- In a robot's shoulder, a lower arm and a crank swing about one axis, each on its own drive. This part ties them together so that their opposing forces meet here.
- Datum: a flat round boss on the arm, 236 mm across, with a central recess 100 mm wide and 10 mm deep.
- A spherical roller bearing, 100 × 150 × 50, sits in the crank. Its inner ring must lie from 96 to 146 mm above the datum and be held firmly on this part.
- Radial load up to 50 kN at the bearing's middle, reversing.
- The arm's drive sets the axis, so the part must shift up to 0.3 mm any way on the boss, be trued by dial gauge, and then be locked.
- Access for locking is from the bearing's side, before the crank goes on.
- Yearly need: 300.

A single piece turned from 42CrMo4 gives flange, neck and bearing seat in line with each other. Only the seat is ground, to 100.03 mm, for a tight inner ring.

The neck is 112 mm, which leaves a 6 mm shoulder for the ring to stop against at 96 mm. Where it meets the flange, 50 kN at a lever of 95 mm gives 4.75 × 10⁶ / 137,900 = 34 MPa. That is low for this steel, and the pin is stiff.

The spigot is 99.4 mm in the 100 mm recess, so it finds the middle roughly and leaves 0.3 mm each way for truing. Friction then has to hold the position. Sixteen M12 screws on a 190 mm circle, at about 70 kN each and a friction of 0.12, resist 134 kN. Their heads are sunk 13 mm into the 26 mm flange and face the bearing's side, where the fitter works. The flange is 226 mm across, just inside the boss.

CAD program (build123d, mm):

```python
"""Shoulder pin."""

import math
from collections import namedtuple
from build123d import *

HERE = Location()
MIDDLE = ((0, 0),)
PITCH = {3: 0.5, 4: 0.7, 5: 0.8, 6: 1, 8: 1.25, 10: 1.5, 12: 1.75, 16: 2, 20: 2.5}
CLEAR = {3: 3.4, 4: 4.5, 5: 5.5, 6: 6.6, 8: 9, 10: 11, 12: 13.5, 16: 17.5, 20: 22}
HEAD = {3: 5.5, 4: 7, 5: 8.5, 6: 10, 8: 13, 10: 16, 12: 18, 16: 24, 20: 30}
Cut = namedtuple("Cut", "kind at d depth spots", defaults=[MIDDLE])
Turned = namedtuple("Turned", "start outer inner edge", defaults=[(), 0.6])  # steps (diameter, up to z)
Bearing = namedtuple("Bearing", "d outside width inner_width")


class Bolts(namedtuple("Bolts", "at spots m length grip sunk", defaults=[0])):
    """Screws across the joint face "at", with their heads toward its z. All are class 12.9, with medium thread lock."""

    def on(self, place):
        return self._replace(at=place * self.at)

    def through(self):
        top = self.at * Pos(0, 0, self.grip + self.sunk)
        holes = [Cut("drill", top, CLEAR[self.m], self.grip + self.sunk + 1, self.spots)]
        return holes + [Cut("sink", top, HEAD[self.m] + 2, self.sunk, self.spots)] * bool(self.sunk)

    def tapped(self):
        return [Cut("tap", self.at, self.m, self.length - self.grip + 2 * PITCH[self.m], self.spots)]


def polar(r, angle):
    return r * math.cos(math.radians(angle)), r * math.sin(math.radians(angle))


def ring(r, count, start=0):
    return tuple(polar(r, start + 360 * k / count) for k in range(count))


def oblong(x0, x1, y0, y1, r):
    return (x0 + r, y0 + r, r), (x1 - r, y0 + r, r), (x1 - r, y1 - r, r), (x0 + r, y1 - r, r)


LEAD_IN = 0.8
TIGHT = 0.01
SHOULDER_BEARING = Bearing(100, 150, 50, 50)
HUB_IN = 35
PIN_SEAT_Y = -61
PIN_PLAY = 0.6
PIN_END = HUB_IN - PIN_SEAT_Y + SHOULDER_BEARING.width
SHOULDER_PIN = Turned(-8, ((SHOULDER_BEARING.d - PIN_PLAY, 0), (226, -HUB_IN - PIN_SEAT_Y), (112, HUB_IN - PIN_SEAT_Y), (SHOULDER_BEARING.d + 3 * TIGHT, PIN_END)), (), 1)
SHOULDER_PIN_BOLTS = Bolts(HERE, ring(95, 16), 12, 35, 13, 13)


def belt(outline, inset=0):
    """For each circle of an outline: where the belt meets it, the middle of its arc, where it leaves, and the radius."""
    circles = [(x, y, r - inset) for x, y, r in outline]
    normals = [math.degrees(math.atan2(v - y, u - x) - math.acos((r - s) / math.hypot(u - x, v - y))) for (x, y, r), (u, v, s) in zip(circles, circles[1:] + circles[:1])]
    arcs = []
    for k, (x, y, r) in enumerate(circles):
        before, after = normals[k - 1], normals[k]
        sweep_angle = (after - before) % 360 if r > 0 else -((before - after) % 360)
        arcs.append((*[(x + polar(r, a)[0], y + polar(r, a)[1]) for a in (before, before + sweep_angle / 2, after)], r))
    return arcs


def sketch(outline, inset=0):
    if len(outline) == 1:
        x, y, r = outline[0]
        return Face(Wire.make_circle(r - inset, Plane((x, y, 0))))
    arcs, edges = belt(outline, inset), []
    for (start, middle, end, r), following in zip(arcs, arcs[1:] + arcs[:1]):
        if r:
            edges.append(Edge.make_three_point_arc(start, middle, end))
        edges.append(Edge.make_line(end, following[0]))
    return Face(Wire(edges))


def sharp(points):
    return tuple((x, y, 0) for x, y in points)


def spin(outline, at=HERE, mode=Mode.ADD):
    """Revolves an outline in (radius, height) about the z of "at"."""
    add(at * Solid.revolve(Plane.XZ * sketch(outline), 360, Axis.Z), mode=mode)


def machine(cuts):
    """Takes holes, threads, seats, slots and keyways out of the piece."""
    tools = []
    for kind, at, d, depth, spots in cuts:
        if kind == "keyway":
            tool = Pos(0, -d[0] / 2, -depth) * Solid.make_box(d[1], d[0], depth)
        elif isinstance(d, tuple):
            length, width, r = d
            tool = Solid.extrude(sketch(((r - length / 2, 0, r), (length / 2 - r, 0, r)) if width == 2 * r else oblong(-length / 2, length / 2, -width / 2, width / 2, r)), (0, 0, -depth))
        else:
            r = d / 2
            wall = [(r + LEAD_IN, 0), (r, -LEAD_IN)] if kind == "seat" else [(r, 0)]
            floor = [(r - PITCH[d] / 2, -depth), (r - PITCH[d] / 2, -depth - 2 * PITCH[d]), (0, -depth - 2 * PITCH[d])] if kind == "tap" else [(0, -depth)]
            tool = Solid.revolve(Plane.XZ * sketch(sharp([(0, 0), *wall, (r, -depth), *floor])), 360, Axis.Z)
        tools += [at * Pos(x, y) * tool for x, y in spots]
    if tools:
        add(tools, mode=Mode.SUBTRACT)


def contour(piece, inside=False):
    """The (radius, z) points of a turned piece's outside or bore, with its proud corners chamfered."""
    steps, way, z, points = piece.inner if inside else piece.outer, 1 if inside else -1, piece.start, []
    for k, (d, end) in enumerate(steps):
        first = k == 0 or way * (steps[k - 1][0] - d) > 2 * piece.edge
        last = end == piece.outer[-1][1] if k == len(steps) - 1 else way * (steps[k + 1][0] - d) > 2 * piece.edge
        points += [(d / 2 + way * piece.edge, z), (d / 2, z + piece.edge)] if first else [(d / 2, z)]
        points += [(d / 2, end - piece.edge), (d / 2 + way * piece.edge, end)] if last else [(d / 2, end)]
        z = end
    return points


def lathe(piece):
    for points, mode in ((contour(piece), Mode.ADD), (contour(piece, True), Mode.SUBTRACT)):
        if points:
            spin(sharp([(0, points[0][1]), *points, (0, points[-1][1])]), mode=mode)


with BuildPart() as part:
    lathe(SHOULDER_PIN)
    machine(SHOULDER_PIN_BOLTS.through())

result = part.part
```
